Fixed blade of folding scissors, 30,000 a year, for line and tape in wet use. Datum: its 4.97 mm folding pivot, scissors shut in the handle, x along the handle, y to the trough bottom (y = 7.5).

A 0.91 mm moving lever lies on its outer face and turns 20° about (56, -3) on a riveted pin. The lever has a slot for a stop near (50, -4). Its thumb pad is folded down through this blade's plane and, bend included, sweeps x = 28 to 37, y = -9 to 2.7, with 30 N. A 0.76 mm flat spring lies on the same face and needs an anchor near (10.5, 0). Blade and spring together may take 2.3 mm.

Open, the blade meets a fixed edge at x = -3.4, y = 7.5 to 8.4, and a sprung leaf (tip x = 4.91, y = -3.0 to -6.2) locks behind its heel. The leaf has a 1.6 mm dimple at (6.7, -4.7). The length ends at x = 86.

Blade and spring share 2.3 mm, so the blade is 1.52 mm of 420 stainless, blanked, hardened and ground.

The thumb pad decides the outline. A bay from about x = 19 to 37 lets it pass and leaves a 3.1 mm neck along the trough bottom. With 30 N acting up to 16 mm away, the neck sees 480 / 2.43 mm³ = 200 MPa.

Two pegs, 2 mm wide and 0.7 mm high, are half-sheared from the blade itself: one anchors the spring, the other stands in the lever's slot as its stop. That saves two pins. The hole at (56, -3) is countersunk underneath, so the rivet's tail ends flush.

The cutting edge is about 19 mm long, ground at 35° from below, so the outer face stays flat for the lever to slide on. The tang has a shoulder for the fixed edge, an 8° ramp for the leaf and a blind hole for the dimple.

CAD program (FreeCAD, mm):

```python
"""Scissor blade."""

from math import radians, sin, tan

import FreeCAD as App
import Part
from FreeCAD import Vector

CHEEK_T = 0.91
BLADE_T = 2.28
SCISSOR_T = 1.52
RUN_OUT = 0.5  # a bevel runs on so far past the ends of its edge
BORE = 5
SCISSOR_RIVET = (2.3, 3.3)
BACK_Y, BACK_TILT = 8.4, -0.3  # the outer face of the trough bottoms


def back(x, inset=CHEEK_T):
    return x, BACK_Y + x * tan(radians(BACK_TILT)) - inset


STOP_X = 3.4
HEEL = -5.1
RAMP = 8
HEEL_EDGE = [(HEEL, 5.5), (HEEL, 3.2)]  # ground to a self-locking ramp, up which the leaf wedges
UPPER_RAMP = (HEEL_EDGE, BLADE_T, RAMP - 90)
LONG_TANG = [(*back(9.2), 0.5), back(7), (-1.5, 7, 9), (HEEL, 5.1, 0.3), (HEEL, 2.7, 0.3), (-6.35, 2.5, 0.3), (-6.35, -6.35, 6.3), (STOP_X, -6.1, 0.6), (STOP_X, -9, 0.4)]
CATCH_AT, CATCH_D, CATCH_DEPTH = (6.64, -4.78), 2.5, 0.2  # a blind hole in the inner face; the dimple bears on its rim and draws the blade shut
SCISSOR_AT = (56, -3)
PEG_D = 2
PEG_H = 0.7
SPRING_PEG = (10.5, 0)
STOP_PEG = (50.1, -4.05)
SCISSOR_BLADE = [*LONG_TANG, (13, -9, 2), (19, 3.2, 4), (37.5, 3.2, 5), (47.5, -7.2, 5), (64, -7, 30), (80, -4, 0.5), (80, -2.5), (60.5, -2.5, 1), (59, 2.5, 4), (46, 6.3, 20), (11, 6.3, 1)]
SCISSOR_BEVELS = [([(82, -2.5), (61.5, -2.5)], SCISSOR_T - 0.1, -35)]


def outline(corners):
    """A closed wire through the corners (x, y[, radius])."""
    points = [Vector(*c[:2]) for c in corners]
    arcs = []
    for i, (corner, p) in enumerate(zip(corners, points)):
        if len(corner) < 3:
            arcs.append((p, None, p))
            continue
        r = corner[2]
        u = (points[i - 1] - p).normalize()
        v = (points[(i + 1) % len(points)] - p).normalize()
        half = u.getAngle(v) / 2
        setback = r / tan(half)
        middle = p + (u + v).normalize() * (r / sin(half) - r)
        arcs.append((p + u * setback, middle, p + v * setback))

    edges = []
    last = arcs[-1][2]
    for start, middle, end in arcs:
        edges.append(Part.LineSegment(last, start).toShape())
        if middle is not None:
            edges.append(Part.Arc(start, middle, end).toShape())
        last = end
    return Part.Wire(edges)


def bevel(edge, z, angle):
    """What the wheel takes off: the metal lies left of the edge and rises from z."""
    start, end = [Vector(*p, z) for p in edge]
    slope = tan(radians(angle))
    reach = BLADE_T / abs(slope)
    way = (end - start).normalize()
    inward = Vector(0, 0, 1).cross(way)
    origin = start - way * RUN_OUT
    profile = [(-0.3, -0.3 * slope), (reach, reach * slope), (-0.3, reach * slope)]
    points = [origin + inward * x + Vector(0, 0, h) for x, h in profile]
    face = Part.Face(Part.makePolygon(points + points[:1]))
    return face.extrude(way * ((end - start).Length + 2 * RUN_OUT))


blade = Part.Face(outline(SCISSOR_BLADE)).extrude(Vector(0, 0, SCISSOR_T))
blade = blade.cut(Part.makeCylinder(BORE / 2, SCISSOR_T))
for b in [UPPER_RAMP, *SCISSOR_BEVELS]:
    blade = blade.cut(bevel(*b))

r = CATCH_D / 2
catch = Part.makeCylinder(r, CATCH_DEPTH, Vector(*CATCH_AT, 0)).fuse(
    Part.makeCone(r, 0, r / tan(radians(59)), Vector(*CATCH_AT, CATCH_DEPTH))
)
blade = blade.cut(catch)

hole_d, sink_d = SCISSOR_RIVET
blade = blade.cut(Part.makeCylinder(hole_d / 2, SCISSOR_T, Vector(*SCISSOR_AT, 0)))
blade = blade.cut(Part.makeCone(sink_d / 2, 0, sink_d / 2, Vector(*SCISSOR_AT, 0)))

pegs = [Part.makeCylinder(PEG_D / 2, SCISSOR_T + PEG_H, Vector(*p, 0)) for p in (SPRING_PEG, STOP_PEG)]
recesses = [Part.makeCylinder(PEG_D / 2, PEG_H, Vector(*p, 0)) for p in (SPRING_PEG, STOP_PEG)]

result = blade.multiFuse(pegs).removeSplitter().cut(recesses).removeSplitter()
Part.show(result)
```
